A 128 g toy quadcopter with four ducted rotors needs its upper skin, 100,000 a year. From the floor midway between the rotors (x forward, y left, z up), 59 mm propellers turn about (±38, ±45) with blades at z = 18.7 to 23.1, and the lower frame meets the skin at z = 20 with ducts of 37.6 mm outer radius and 1.6 mm holes at (±60.8, ±19.7), (±71, ±53.2), (0, ±25) and (0, ±52), seats at z = 17.6, the last four in 3.05 mm sockets. The skin also supports the camera's tilt pins at x = 53.6, z = 26.4 (3 mm round right, 2.6 mm square left), leaves the nose ahead of x = 18.8 open for a cover, holds down a 23.9 mm wide battery whose top is at z = 19.8, and takes a 6.2 mm button at x = 7 and an 18 × 12.6 × 0.5 mm icon film above x = −32.7. Under it lie two circuit boards: one at z = 22.3 to 23.3 from x = −40 to 33.5, 20.8 mm wide but up to 39 mm between x = −16.2 and 12.6, and one at z = 30 to 30.8 from x = −10 to 33, 20.8 mm wide. Two rotor guards rest on its duct rims at z = 23.5 and snap 0.6 mm under them at z = 20.

The shell must guide air into four rotors, close the body and locate several neighbours, all at little mass. I mould it in ABS with walls of about 1 mm, shaped to draw straight up and down without slides.

Each duct opens in a bell mouth of 4.7 mm radius, because a sharp edge would disturb the inflow. Twelve posts reach down to the frame's seats and take thread-forming screws in 1.1 mm pilots. They are 2.9 mm thick, so the four in the sockets also locate the shell with 0.15 mm play. The other eight stand in the frame's ducts, where the outer edge of a plain foot would run 0.09 mm into the sloping inside and keep it off its seat. A 0.3 mm chamfer on that edge clears the slope by 0.1 mm, and the rest of the foot stays flat to bear on the seat.

The tilt pins lie in saddles that are open above, so the finished camera pod drops in before the nose is covered. Two rails at the tail and six fins along the sides end at z = 20, which is 0.2 mm over the battery. The icon film has a flat sloping seat with four lamp holes, and the button runs in a collar 3.4 mm deep.

CAD program (build123d, mm):

```python
"""Upper shell."""

import math
from functools import cache
from build123d import *

WALL = 1.0
DRAFT = 0.7
SPLIT_Z = 20  # upper shell on lower frame
ROTOR_X, ROTOR_Y = 38, 45
ROTORS = {"front left": (1, 1), "front right": (1, -1), "rear right": (-1, -1), "rear left": (-1, 1)}
RIM_R, RIM_Z = 37.6, 23.5
LIP_R, LIP_CREST = 4.7, 36  # the bell mouth: its radius, and where it runs out level
LIP_Z = RIM_Z - LIP_R
LIP_FOOT = LIP_CREST - math.sqrt(LIP_R**2 - (SPLIT_Z - LIP_Z) ** 2)
DUCT_Z = 15.6
CROTCH_Y, CROTCH_R = 67.5, 6.8
FAIRING_Y = 12.4  # the wing root ends inside the fuselage here
FUSELAGE = [  # x, half width at the split, half width and height of the crease, height of the crown
    (-60, 10.8, 8.8, 26.2, 27.8),
    (-46, 12.4, 9.2, 29.7, 31.6),
    (-32, 13.8, 9.8, 32.9, 34.9),
    (-18, 15.0, 10.3, 35.9, 37.9),
    (-4, 15.6, 10.8, 38.5, 40.4),
    (10, 15.7, 11.2, 40.4, 42.2),
    (24, 15.5, 11.4, 41.4, 43.1),
    (38, 15.3, 11.6, 41.7, 43.3),
    (52, 14.8, 11.8, 41.0, 42.4),
    (66, 12.8, 11.7, 38.6, 39.8),
]
NOSE_X, TAIL_X, TAIL_R = 63.6, -57.8, 28
SEAM_X, SEAM_GAP, SEAM_FOOT, COVER_Z, CHEEK_X = 18.8, 0.15, (16.8, 27.6), 23.8, 57
FACET_X = 35.5
FACET_Y = 13
NOTCH_X = 45
CHEEK_Z = 33.5
PANEL_X, PANEL_Z, PANEL_SLOPE, PANEL_L, PANEL_W, PANEL_R, FILM = -32.7, 34.6, 13, 18, 12.6, 0.6, 0.5
POWER_X, POWER_Z, POWER_D, POWER_COLLAR = 7, 41.9, 6.2, 3.4
TILT_X = 53.6
TILT_Z = 26.4
TRUNNION_D, HORN_W, SADDLE_W, SADDLE_Y = 3, 2.6, 4.6, 13.6
LEAD_IN = 0.3
PILOT = 1.1
BOSS = 3.1
SEAT_Z, SEAT_T = DUCT_Z + 1.1, 0.9
RING_SCREW_R, RING_SCREW_ANGLES = 34, (-48, 14)
WEB_SCREW_Y = (25, 52)
SPIGOT_D = BOSS - 0.2
FOOT_CHAMFER = 0.3  # on the outer edge of the feet in the ducts, clear of the frame's sloping wall
PACK_Y = 11.95
GUIDE_T, GUIDE_X, GUIDE_Y, RAIL_END, RAIL_Y = 0.9, (-33, -22.5, 16.5), 10.75, -43, 5  # fins and rails of the upper shell over the pack


def tan(degrees):
    return math.tan(math.radians(degrees))


def polar(r, degrees, x=0, y=0):
    return x + r * math.cos(math.radians(degrees)), y + r * math.sin(math.radians(degrees))


def ease(t):
    t = min(max(t, 0), 1)
    return t * t * (3 - 2 * t)


def outline(corners):
    """A face through corners (x, y), rounded where a corner is (x, y, radius)."""
    points = [Vector(*c[:2]) for c in corners]
    if sum(a.cross(b).Z for a, b in zip(points, points[1:] + points[:1])) < 0:
        return outline(corners[::-1])
    turns = []
    for k, corner in enumerate(corners):
        at, radius = points[k], corner[2] if len(corner) > 2 else 0
        back, on = (points[k - 1] - at).normalized(), (points[(k + 1) % len(points)] - at).normalized()
        half = math.radians(back.get_angle(on)) / 2
        reach = radius / math.tan(half)
        turns.append((at + back * reach, at + (back + on).normalized() * (radius / math.sin(half) - radius), at + on * reach) if radius else (at,))
    edges = []
    for turn, following in zip(turns, turns[1:] + turns[:1]):
        if len(turn) > 1:
            edges.append(Edge.make_three_point_arc(*turn))
        if (following[0] - turn[-1]).length > 1e-6:
            edges.append(Edge.make_line(turn[-1], following[0]))
    return Face(Wire(edges))


def inset(corners, by):
    """The same outline, so much smaller all round."""
    points = [Vector(*c[:2]) for c in corners]
    way = 1 if sum(a.cross(b).Z for a, b in zip(points, points[1:] + points[:1])) > 0 else -1
    moved = []
    for k, corner in enumerate(corners):
        a, b = (points[k] - points[k - 1]).normalized(), (points[(k + 1) % len(points)] - points[k]).normalized()
        at = points[k] + Vector(-a.Y - b.Y, a.X + b.X) * (way * by / (1 + a.dot(b)))
        radius = max(corner[2] - math.copysign(1, way * a.cross(b).Z) * by, 0.2) if len(corner) > 2 and corner[2] else 0
        moved.append((at.X, at.Y, radius))
    return moved


def both_sides(half):
    """A whole outline from its right half."""
    return [*half, *[(-c[0], *c[1:]) for c in half[::-1]]]


def box(x0, x1, y0, y1, r=0):
    return [(x0, y0, r), (x1, y0, r), (x1, y1, r), (x0, y1, r)]


def centred(x, y, w, h, r=0):
    return box(x - w / 2, x + w / 2, y - h / 2, y + h / 2, r)


def slab(corners, z0, z1, draft=0, plane=Plane.XY):
    """An outline at z0, drawn to z1; with draft it narrows on the way."""
    start = Pos(0, 0, z0) * outline(corners)
    if not draft:
        return plane * Solid.extrude(start, (0, 0, z1 - z0))
    end = Pos(0, 0, z1) * outline(inset(corners, abs(z1 - z0) * tan(draft)))
    return plane * Solid.make_loft([start.outer_wire(), end.outer_wire()], ruled=True)


def across_y(corners, y0, y1):
    """An outline (x, z), drawn from y0 to y1."""
    return slab(corners, -y0, -y1, plane=Plane.XZ)


def across_x(corners, x0, x1, draft=0):
    """An outline (y, z), drawn from x0 to x1."""
    return slab(corners, x0, x1, draft, Plane.YZ)


def turned(corners, x=0, y=0, start=0, arc=360):
    """A section (radius, z) revolved about the upright through x, y."""
    return Pos(x, y) * Rot(0, 0, start) * Solid.revolve(Plane.XZ * outline(corners), arc, Axis.Z)


def post(x, y, z0, z1, d, draft=0):
    """A round boss or pin of diameter d at z0; with draft it thickens toward z1."""
    return turned([(0, z0), (d / 2, z0), (d / 2 + abs(z1 - z0) * tan(draft), z1), (0, z1)], x, y)


def pilot(x, y, mouth, floor, d):
    """A blind hole with a lead-in at its mouth."""
    return turned([(0, mouth), (d / 2 + LEAD_IN, mouth), (d / 2, mouth + math.copysign(LEAD_IN, floor - mouth)), (d / 2, floor), (0, floor)], x, y)


def four(shape):
    """A feature of the front left duct, on all four."""
    pair = [shape, shape.mirror(Plane.YZ)]
    return [*pair, *[s.mirror(Plane.XZ) for s in pair]]


def two(shape, plane=Plane.XZ):
    return [shape, shape.mirror(plane)]


SUB, BOTH = Mode.SUBTRACT, Mode.INTERSECT


def fuselage_section(x, base, half, crease, crown, w):
    foot, belly, corner, top = Vector(base, SPLIT_Z), Vector(base - 0.3, (SPLIT_Z + crease) / 2), Vector(half, crease), Vector(0, 2 * crown - crease)
    side, roof = (corner - belly).normalized(), (top - corner).normalized()
    corner += Vector(-side.Y - roof.Y, side.X + roof.X) * (1.04 * w / (1 + side.dot(roof)))
    foot, belly = foot - Vector(w, w), belly - Vector(1.08 * w, 0.5 * w)
    top = Vector(0, 2 * (crown - 1.04 * w) - corner.Y)
    below, above = corner + (belly - corner).normalized() * 0.7, corner + (top - corner).normalized() * 0.7
    left = lambda p: (x, p.X, p.Y)
    right = lambda p: (x, -p.X, p.Y)
    return Wire([
        Edge.make_bezier(left(foot), left(belly), left(below)),
        Edge.make_bezier(left(below), left(corner), left(above)),
        Edge.make_bezier(left(above), left(top - Vector(0, above.Y - corner.Y)), right(above)),
        Edge.make_bezier(right(above), right(corner), right(below)),
        Edge.make_bezier(right(below), right(belly), right(foot)),
        Edge.make_line(right(foot), left(foot)),
    ])


def cheek_facet(w):
    """The flat that keeps the cheek out of the front duct."""
    y, end = FACET_Y - w, CHEEK_X - 0.8 + 20 * w
    floor = [(FACET_X - w, y + 0.05, 17), (end, y + 0.05, 17), (end, y - 0.3, 45), (FACET_X - w, y - 0.3, 45)]
    mouth = [(FACET_X - 13 - w, y + 3.05, 17), (end + 2, y + 3.05, 17), (end + 2, y + 2.7, 45), (FACET_X - 13 - w, y + 2.7, 45)]
    return Solid.make_loft([Wire.make_polygon(floor), Wire.make_polygon(mouth)], ruled=True)


@cache
def fuselage(w=0):
    with BuildPart() as body:
        add(Solid.make_loft([fuselage_section(*row, w) for row in FUSELAGE]))
        add(two(cheek_facet(w)), mode=SUB)
        # the tail is round in plan, and its top edge is broken
        r = TAIL_R - w
        add(turned([(r + 0.1, 18), (r - 0.4, 26.6 - 0.6 * w, 3), (r - 7, 35 - 0.6 * w), (50, 35), (50, 18)], TAIL_X + TAIL_R, 0, 140, 80), mode=SUB)
        if w:
            add(across_y([(CHEEK_X, 15), (70, 15), (70, 50), (NOTCH_X - 1.2 * w, 50), (NOTCH_X - 1.2 * w - 0.3, CHEEK_Z), (CHEEK_X - 0.3, CHEEK_Z)], -20, 20), mode=SUB)
        else:
            add(across_y([(NOSE_X, 19), (70, 19), (70, 46), (47, 46), (NOSE_X - 0.3, 38.6, 5)], -20, 20), mode=SUB)
    return body.part


def wing_root(r, angle, w):
    """How far the deck between two ducts has risen toward the fuselage."""
    y = polar(r, angle, ROTOR_X, ROTOR_Y)[1] + 0.7 * w
    rise = 2.0 * ((ROTOR_Y + 0.7 * w - y) / 30) ** 2 + 4.6 * math.exp(min((14.5 - y) / 3.8, 4))
    out = max(r - LIP_FOOT - 1.1 * w, 0)
    return 9 * math.tanh(rise / 9) * math.tanh(out / 8) * math.tanh(out / 1.5) * ease((270 - angle) / 25) * ease((angle - 180) / 10)


def lip_edge(angle, w):
    """The bell mouth on one radial plane, from the throat to its crest."""
    radius = LIP_R - w
    first = math.degrees(math.asin((SPLIT_Z - w - LIP_Z) / radius))
    points = [polar(radius, 180 - first - (90 - first) * k / 6, LIP_CREST, LIP_Z) for k in range(7)]
    return Edge.make_spline([(*polar(r, angle, ROTOR_X, ROTOR_Y), z + wing_root(r, angle, w)) for r, z in points], parameters=list(range(7)))


def fairing_section(angle, w):
    lip = lip_edge(angle, w)
    radii = [LIP_CREST + 1.5 * k for k in range(12)]
    deck = Edge.make_spline([(*polar(r, angle, ROTOR_X, ROTOR_Y), RIM_Z - w + wing_root(r, angle, w)) for r in radii], parameters=list(range(12)))
    foot = Vector((deck @ 1).X, (deck @ 1).Y, SPLIT_Z - w)
    return Wire([lip, deck, Edge.make_line(deck @ 1, foot), Edge.make_line(foot, lip @ 0)])


@cache
def upper_duct(w=0):
    """The front left duct above the split, with its share of the deck."""
    lip = lip_edge(270, w)
    at = lambda r, z: Vector(ROTOR_X, ROTOR_Y - r, z)
    corners = [lip @ 1, at(RIM_R - 0.5 - w, RIM_Z - w), at(RIM_R - 0.05 - w, RIM_Z - 0.5 - w), at(RIM_R - w, SPLIT_Z - w), lip @ 0]
    section = Face(Wire([lip, *[Edge.make_line(a, b) for a, b in zip(corners, corners[1:])]]))
    with BuildPart() as duct:
        add(Solid.make_loft([fairing_section(angle, w) for angle in range(180, 271, 5)]))
        add(slab(box(0, 60, FAIRING_Y - 1.2 * w, 60), 10, 40), mode=BOTH)
        add(Solid.revolve(section, 270, Axis((ROTOR_X, ROTOR_Y, 0), (0, 0, 1))))
        add(slab([(0, ROTOR_Y), (ROTOR_X - LIP_CREST - 0.05, ROTOR_Y), polar(LIP_CREST + 0.05, 150, ROTOR_X, ROTOR_Y), (0, CROTCH_Y)], SPLIT_Z - w, RIM_Z - w)
            - post(ROTOR_X, ROTOR_Y, 15, 30, 2 * LIP_CREST + 0.1) - post(0, CROTCH_Y, 18, 25, 2 * (CROTCH_R + w), 1))
    return duct.part


def behind_seam(gap=0):
    """The upper shell's side of the seam, which opens upward."""
    plan = [(0, -20), (SEAM_X - 4.5, -20), (SEAM_X, -11.3), (SEAM_X, 11.3), (SEAM_X - 4.5, 20), (0, 20)]
    return slab(inset(plan, gap), COVER_Z - 1, 47, DRAFT if gap else -DRAFT)


COVER_EDGE = [(10, SEAM_FOOT[1]), SEAM_FOOT, (24.5, COVER_Z), (CHEEK_X, COVER_Z)]  # x, z


def cover_zone(gap=0):
    """What the front cover takes of the fuselage."""
    return across_y([*COVER_EDGE, (CHEEK_X + 0.15, 10), (70, 10), (70, 46), (10, 46)] if not gap else [*COVER_EDGE[:-1], (70, COVER_Z), (70, 46), (10, 46)], -19, 19) - behind_seam(gap)


def ring_screws():
    return [(a * x, b * y) for x, y in (polar(RING_SCREW_R, t, ROTOR_X, ROTOR_Y) for t in RING_SCREW_ANGLES) for a, b in ROTORS.values()]


def web_screws():
    return [(0, s * y) for y in WEB_SCREW_Y for s in (1, -1)]


PANEL_PLACE = Pos(PANEL_X, 0, PANEL_Z) * Rot(0, -PANEL_SLOPE, 0)
PANEL_LAMPS = [(PANEL_X + a * 4, b * 3) for a, b in ROTORS.values()]


def panel_seat(grow, z0, z1):
    """An upright prism on the icon panel's sloping outline."""
    face = PANEL_PLACE * Pos(0, 0, z0) * outline(centred(0, 0, PANEL_L + 2 * grow, PANEL_W + 2 * grow, PANEL_R + grow))
    return Solid.extrude(face, (0, 0, z1 - z0))


def button_bore():
    mouth, r = POWER_Z - POWER_COLLAR, POWER_D / 2 + 0.11
    low = r + (POWER_COLLAR + 1 - LEAD_IN) * tan(DRAFT)
    return turned([(0, POWER_Z + 1), (r, POWER_Z + 1), (low, mouth + LEAD_IN), (low + LEAD_IN, mouth), (low + LEAD_IN, mouth - 1), (0, mouth - 1)], POWER_X)


def tail_vent():
    return across_x(both_sides([(RAIL_Y - 1.4, SPLIT_Z - 1), (RAIL_Y - 1.6, SPLIT_Z + 3, 1)]), TAIL_X - 1, TAIL_X + 2.5)


@cache
def upper_body(w=0):
    with BuildPart() as body:
        add(fuselage(w))
        if not w:
            add(slab(box(CHEEK_X - SEAM_GAP, 70, -20, 20), SPLIT_Z - 1, 50, -DRAFT), mode=SUB)
        add(four(upper_duct(w)))
        if not w:
            add(cover_zone(SEAM_GAP), mode=SUB)
    return body.part


@cache
def make_upper_shell():
    boss_z = SEAT_Z + SEAT_T
    with BuildPart() as room:
        add(upper_body(WALL))
        for t in RING_SCREW_ANGLES:  # screw bosses span the ring's channel
            add(four(Pos(ROTOR_X, ROTOR_Y) * Rot(0, 0, t) * slab(centred(RING_SCREW_R, 0, 7, BOSS + 0.2), 18, 24, -1)), mode=SUB)
        add([post(x, y, boss_z, 30, BOSS, DRAFT) for x, y in web_screws()], mode=SUB)
        add(post(POWER_X, 0, POWER_Z - POWER_COLLAR, 45, POWER_D + 2.6, 1) - slab(centred(POWER_X - POWER_D / 2, 0, 4, 1.5), 30, POWER_Z - 1.6), mode=SUB)  # the power button's collar, slotted for its lug
        # rails at the tail and fins beside the boards hold the pack down
        add(two(slab(box(TAIL_X - 1, RAIL_END, RAIL_Y - GUIDE_T / 2, RAIL_Y + GUIDE_T / 2), SPLIT_Z - 2, 40, -0.55)), mode=SUB)
        for x in GUIDE_X:
            add(two(slab(box(x - GUIDE_T / 2, x + GUIDE_T / 2, GUIDE_Y, 28), SPLIT_Z - 2, 45, -0.55)), mode=SUB)
    with BuildPart() as shell:
        add(upper_body())
        add(room.part, mode=SUB)
        add([ramp for x in GUIDE_X for ramp in two(across_y([(x - 0.8, SPLIT_Z), (x, SPLIT_Z), (x - 0.8, SPLIT_Z + 0.6)], GUIDE_Y - 1, PACK_Y + 0.1))] + [tail_vent()], mode=SUB)
        add([post(x, y, boss_z, SPLIT_Z + 0.5, SPIGOT_D) for x, y in ring_screws() + web_screws()])
        edge, over = RING_SCREW_R + SPIGOT_D / 2, FOOT_CHAMFER + 0.1  # the chamfer runs round the rotor's axis, as the frame's wall does
        add(four(turned([(edge - over, boss_z - 0.1), (edge + 0.1, boss_z - 0.1), (edge + 0.1, boss_z + over)], ROTOR_X, ROTOR_Y)), mode=SUB)
        add([pilot(x, y, boss_z, SEAT_Z + 4.6, PILOT) for x, y in ring_screws() + web_screws()], mode=SUB)
        # flat seat of the icon panel, with a window for each lamp
        add(panel_seat(0.8, -FILM - WALL, 0.1))
        add(panel_seat(0.15, -FILM, 2), mode=SUB)
        add([post(x, y, 28, 40, 2) for x, y in PANEL_LAMPS], mode=SUB)
        add(button_bore(), mode=SUB)
        # saddles of the camera pod: round for the trunnion, square for the servo's horn
        add(two(slab(box(TILT_X - SADDLE_W / 2, TILT_X + SADDLE_W / 2, FACET_Y - WALL + 0.1, SADDLE_Y), RIM_Z - 0.7, TILT_Z - 0.6, DRAFT)))
        add(across_y(centred(TILT_X, TILT_Z, HORN_W + 0.04, HORN_W), 10, 15), mode=SUB)
        add(Pos(TILT_X, 0, TILT_Z) * Rot(90, 0, 0) * post(0, 0, 10, 15, TRUNNION_D + 0.2), mode=SUB)
    return shell.part


result = make_upper_shell()
```
